Children lean on the flat roof of a kiosk's torso, which is only 1.2 mm sheet. Three equal stiffeners are to run under it from side to side.

- Datum: the roof's underside, middle of the torso's width.
- On the right the shoulder's curve begins at x = -128 mm. On the left a rail's flange ends the room at x = 99.7.
- They lie 52, 106 and 258 mm behind the chest's face.
- An air duct crosses under the rear two, its top 15.8 mm below the roof. Its end flange, 13.3 mm below the roof, slides past all three when the duct is fitted. They must not touch.
- One stiffener alone has to bear 250 N anywhere along it.
- 1,800 a year.

With 250 N in the middle of a 228 mm span, one rib sees 250 x 228 / 4 = 14.2 N m. In 1.2 mm DC01 a flat strip on edge would need 19 mm of height, more than the duct leaves, so I fold a channel. Its 24 mm web lies against the roof, which gives the welds a wide face, and its flanges hang 12 mm down. The section modulus at the flanges' edges is 87 mm³, so the stress is 163 MPa against roughly 200 for this steel, with no help counted from the roof. Flanges of 10 mm would give 233 MPa. At 12 mm the rib clears the duct by 3.8 mm, and its flange by 1.3 mm as it slides past.

It is 227.6 mm long and cut square, so it stops where the shoulder begins to curve and meets the rail with 0.1 mm to weld. With no holes and no handed side, all three are the same piece.

The part in build123d (millimetres):

```python
"""Roof rib. A channel under the roof that runs from the right shoulder to the hinge rail."""

from build123d import *

SLIM = 0.8
THIN = 1.2
END_T = RIB_T = LEG_T = WRAP_T = THIN
COVER_T = LID_T = WELL_T = SLIM
SEAM = 0.1  # fit-up gap at a weld
TORSO_HALF = 150
TORSO_R = 22
FLAP_FACE = 7.5
FLAP_DEPTH = 24.5
FLAP_PIVOT = (TORSO_HALF - FLAP_FACE, 155, 228.5)
BUMPER_H = 3
WELL_FACE = FLAP_FACE - FLAP_DEPTH - BUMPER_H  # the closed well behind the flap
WELL_BACK = WELL_FACE - WELL_T
RAIL_FLANGES = (22, 26)  # upper and lower
ROOF_RIB = (24, 12)


def side(x):
    """The plane that looks to +x; its axes are y and z."""
    return Plane.YZ.offset(x)


def outline(plane, corners, radii=()):
    """A polygon whose corners have the given radii (0: sharp)."""
    with BuildSketch() as sketch:
        with BuildLine():
            Polyline(*corners, close=True)
        make_face()
        for corner, radius in zip(corners, radii):
            if radius:
                fillet(sketch.vertices().sort_by_distance((*corner, 0))[0], radius)
    face = sketch.face()
    return plane * Sketch([face if face.normal_at().Z > 0 else -face])


def bent(plane, path, t, radii=None):
    """The section of a bent sheet. The path is one of its faces, with the metal on the left; radii are inside radii."""
    points = [Vector(p) for p in path]
    lefts = [Vector(a.Y - b.Y, b.X - a.X).normalized() for a, b in zip(points, points[1:])]
    mitres = [lefts[0], *((a + b) / (1 + a.dot(b)) for a, b in zip(lefts, lefts[1:])), lefts[-1]]
    other = [((p + m * t).X, (p + m * t).Y) for p, m in zip(points, mitres)]
    outside = [a.cross(b).Z > 0 for a, b in zip(lefts, lefts[1:])]
    radii = radii or [t] * len(outside)
    near = [0, *(r + t * out for r, out in zip(radii, outside)), 0]
    far = [0, *(r + t * (not out) for r, out in zip(radii, outside)), 0]
    return outline(plane, [*path, *other[::-1]], [*near, *far[::-1]])


width, depth = ROOF_RIB
path = [(width / 2, -depth), (width / 2, 0), (-width / 2, 0), (-width / 2, -depth)]
with BuildPart() as rib:
    extrude(bent(side(TORSO_R - TORSO_HALF), path, RIB_T), TORSO_HALF - TORSO_R + FLAP_PIVOT[0] + WELL_BACK - RAIL_FLANGES[0] - SEAM)

result = rib.part
```
